A drone's outrunner motor needs a shaft that joins its rotating bell to its bearings and keeps the propeller from pulling the bell off. Measured up from the lower face of the lower bearing, two bearings of 5 mm bore sit at 0–4 and 9–13 mm; a spring preloads them, so the shaft must slide in their inner rings. The bell's hub has a 5 mm bore from 15.5 to 21 mm, with a 0.2 mm chamfer at its top. Above 21 mm the propeller hub centres on the shaft in a 6 mm bore. Below the lower bearing come a 0.5 mm shim and a 0.7 mm E-clip for a 4 mm groove, with 5 mm of room. Lift is 30 N upward at up to 5,400 rpm; the bell passes the drive torque straight to the propeller. Make 1,200 a year.

I turn this from 420 stainless, harden it to 50 HRC and grind it, since it needs two different fits on nominally the same diameter. The journal is 4.99 mm to h5, so it slides in both bearings and the spring can load them. The seat in the bell is 5.03 mm, for a press fit.

At the top is a 5.96 mm head, 3 mm tall. Its shoulder holds the bell down: 30 N on about 5 mm² is 6 MPa. The same head centres the propeller hub. A 4.7 mm relief under it lets the grinding wheel run out, so the bell seats squarely on the shoulder.

The clip's groove is 0.75 mm wide, directly below the shim, and the shaft ends 2.8 mm under the bearing. Both ends are chamfered 0.3 mm.

The part in build123d (millimetres):

```python
"""Motor shaft."""

import math
from functools import cache
from build123d import *

CUT = Mode.SUBTRACT
EDGE = 0.3  # chamfer of both ends
RUN = 0.04
SHAFT_D = 5
SEAT_D, PILOT_D, RELIEF_D, RELIEF_W = SHAFT_D + 0.03, 6, 4.7, 0.7
JOURNAL_D = SHAFT_D - 0.01  # slides in both bearings, so that the wave spring can preload them
SHAFT_FROM = -2.8
SHAFT_TO = 24
SHIM_T = 0.5
CLIP_GROOVE = 4
CLIP_T = 0.7
BELL_H = 21
BELL_ROOF = 15.5


def rounded(points):
    """A face through corners (x, y), or (x, y, radius)."""
    corners, edges, stops = [Vector(p[0], p[1]) for p in points], [], []
    for k, (point, here) in enumerate(zip(points, corners)):
        back, on = (corners[k - 1] - here).normalized(), (corners[(k + 1) % len(points)] - here).normalized()
        if len(point) < 3 or not point[2]:
            stops.append((here, None, here))
            continue
        half = math.acos(back.dot(on)) / 2
        reach = point[2] / math.tan(half)
        stops.append((here + back * reach, here + (back + on).normalized() * (point[2] / math.sin(half) - point[2]), here + on * reach))
    for (start, middle, end), following in zip(stops, stops[1:] + stops[:1]):
        if middle is not None:
            edges.append(Edge.make_three_point_arc(start, middle, end))
        if (following[0] - end).length > 1e-6:
            edges.append(Edge.make_line(end, following[0]))
    face = Face(Wire(edges))
    return face if face.normal_at().Z > 0 else -face


def revolved(profile):
    """A round piece about z, from its corners (radius, z)."""
    with BuildPart() as piece:
        with BuildSketch(Plane.XZ) as section:
            add(rounded(profile))
        revolve(section.sketch, axis=Axis.Z)
    return piece.part


SHAFT_GROOVE = (-SHIM_T - CLIP_T - 0.05, -SHIM_T)  # for a DIN 6799 clip
SHAFT_RELIEF = (BELL_H - RELIEF_W, BELL_H)
SHAFT_ROUNDS = [(JOURNAL_D, SHAFT_FROM, BELL_ROOF), (SEAT_D, BELL_ROOF, BELL_H), (PILOT_D - RUN, BELL_H, SHAFT_TO)]  # journal, seat of the bell, head


@cache
def make_motor_shaft():
    """The head holds the bell down against the lift, and centres the hub."""
    with BuildPart() as shaft:
        add(revolved([(0, SHAFT_FROM), *[(diameter / 2, z) for diameter, *ends in SHAFT_ROUNDS for z in ends], (0, SHAFT_TO)]))
        rims = shaft.edges().filter_by(GeomType.CIRCLE).sort_by(Axis.Z)
        chamfer([rims[0], rims[-1]], EDGE)
        for diameter, (start, end) in ((CLIP_GROOVE, SHAFT_GROOVE), (RELIEF_D, SHAFT_RELIEF)):
            add(revolved([(diameter / 2, start), (SHAFT_D, start), (SHAFT_D, end), (diameter / 2, end)]), mode=CUT)
    return shaft.part


result = make_motor_shaft()
```
